A wrist camera on a robot needs a front frame that holds its light-spreading plate and closes the shell behind. Counting z back from the front on the lens axis, with x away from the arm, the shell begins at z = 7 mm on an oval 52.4 × 63.4 mm; a foam seal 1.2 mm thick lies between and should be squeezed to 0.8 mm. The plate is 2 mm thick and must end flush with the front. A lamp board 38 mm across stands from z = 5.4 to 7 and shines forward. Tapping screws of 2.2 mm, with heads 4.2 mm wide and 1.83 mm high, go into the shell at (17.5, ±19.6) and (−20.3, ±13), and a key with a 7 mm washer must pass at (−19.5, ±22.5). People may bump into it; 600 a year.

The frame is moulded in PC-ABS, parted at its rear edge. The front edge is rounded to 1 mm, along the two corner cuts too, because it may touch people. The four arrises where these cuts meet the outside are rounded to 1.5 mm, so that the front edge's smaller round can run on round them. With the oval alone rounded, cuts and arrises would stay sharp toward anyone who bumps into the camera. The shell's arrises carry them on and are still sharp, so its designer is asked to round those to 1.5 mm to match.

A recess 2 mm deep takes the plate, inside a 1.5 mm rim. Behind it a 2 mm floor carries the screw heads, which end just below the front. The floor's 39 mm opening lets the lamps shine through and clears their board by 0.5 mm all round.

Four bosses of about 7 mm back the screws. They and the inside stop 0.8 mm short of the rear edge, which makes the seat for the foam. The 1 mm rim left outside, 0.9 mm at the arrises, meets the shell and sets the squeeze. Two corners are cut away in line with the long screws, so the camera can come off without removing the bezel.

The model, in CadQuery:

```python
"""Camera bezel. Of the sizes of the arm's joints only SMALL_OUT counts here: it sets where the shell ends."""

import math
import cadquery as cq

SMALL_OUT = 54.5
END_BODY = 43.9
LENS_REACH = 165.5
CAMERA_SEAM = LENS_REACH - SMALL_OUT - END_BODY
BEZEL, BEZEL_EDGE, FACE_T = 7, 1, 2
ARRIS = 1.5  # the round where the corner grooves meet the outside; the front edge's runs on round it, so this must be the larger
CAMERA_ROWS = [(0, 26, 25.3, 31.3), (BEZEL, 26.4, 26, 31.7), (37, 27.9, 28.4, 33.1), (CAMERA_SEAM, 29, 29.7, 34)]
CAMERA_FULLNESS = 3
CAMERA_WALL = 2
GASKET_DEEP, GASKET_OUTER, GASKET_PLAY = 0.8, 1.2, 0.2  # foam in the seam, measured in from the camera's outside
GROOVE_X, GROOVE_Y, GROOVE_CORNER, GROOVE_END = -14, 17.8, 6, 61
FACE_SCREWS = [(x, s * y) for x, y in ((17.5, 19.6), (-20.3, 13)) for s in (1, -1)]
LIGHT_BOARD_R = 19


def on_circle(r, angle, z=0):
    return (r * math.cos(math.radians(angle)), r * math.sin(math.radians(angle)), z)


def camera_ring(row, inset=0):
    """One section of the camera: a full oval round the lens axis."""
    z, near, far, half = row
    points = []
    for x, y, _ in (on_circle(1, 135 + 11.25 * k) for k in range(32)):  # from a corner that a groove cuts away, so that no seam is left in the bezel's edge
        k = (abs(x) ** CAMERA_FULLNESS + abs(y) ** CAMERA_FULLNESS) ** (-1 / CAMERA_FULLNESS)
        points.append(cq.Vector((far - near) / 2 + ((far + near) / 2 - inset) * k * x, (half - inset) * k * y, z))
    return cq.Wire.assembleEdges([cq.Edge.makeSpline(points, periodic=True, parameters=list(range(33)))])


def camera_loft(rows, inset=0):
    return cq.Workplane(obj=cq.Solid.makeLoft([camera_ring(row, inset) for row in rows]))


def slab(front, back):
    return cq.Workplane(origin=(0, 0, front)).box(200, 200, back - front, centered=(True, True, False))


def grooves(z0, z1, grown=0):
    """The two corner grooves that let a key reach the camera's screws; they open a little toward the face."""
    sections = []
    for z in (z0, z1):
        more = grown + 0.01 * (GROOVE_END - z)
        section = cq.Sketch().rect(30 + 2 * more, 30 + 2 * more).vertices().fillet(GROOVE_CORNER + more)
        sections.append(section.moved(cq.Location(cq.Vector(0, 0, z))))
    groove = cq.Workplane().placeSketch(*sections).loft(ruled=True)
    return groove.translate((GROOVE_X - 15, GROOVE_Y + 15, 0)).mirror("XZ", union=True)


def camera_outside():
    shell = camera_loft(CAMERA_ROWS).intersect(slab(-1, BEZEL)).cut(grooves(-1, GROOVE_END))
    upright = shell.edges().filter(lambda e: 1 < e.Center().z < BEZEL - 1)
    shell = upright.sort(lambda e: e.Center().Length)[-4:].fillet(ARRIS)  # the arrises are the farthest from the axis
    return shell.faces("<Z").edges().fillet(BEZEL_EDGE)


def camera_room(front, back, wall=CAMERA_WALL):
    return camera_loft(CAMERA_ROWS, wall).intersect(slab(front, back)).cut(grooves(-1, CAMERA_SEAM + 1, wall))


def gasket_groove():
    """The rim that is left outside it takes the screws' force."""
    section = camera_room(BEZEL, BEZEL + 1, GASKET_OUTER - GASKET_PLAY).faces("<Z").val()
    groove = cq.Solid.extrudeLinear(section, cq.Vector(0, 0, 2))
    return cq.Workplane(obj=groove).translate((0, 0, -GASKET_DEEP))


def face_recess():
    section = camera_room(-1, 1, 1.5).faces("<Z").val()
    return cq.Workplane(obj=cq.Solid.extrudeLinear(section, cq.Vector(0, 0, FACE_T)))


def screw_cones(r0, r1, height):
    """A cone at each screw, its middle in the seam."""
    cone = cq.Solid.makeCone(r0, r1, height)
    return cq.Workplane(origin=(0, 0, BEZEL - height / 2)).pushPoints(FACE_SCREWS).eachpoint(cone)


result = (
    camera_outside()
    .cut(face_recess())
    .cut(gasket_groove())
    .cut(camera_room(FACE_T + 2, BEZEL + 1).cut(screw_cones(3.5, 3.3, 8)))
    .cut(cq.Workplane().circle(LIGHT_BOARD_R + 0.5).extrude(BEZEL + 1, both=True))
    .cut(screw_cones(1.15, 1.45, 2 * BEZEL))
)
```
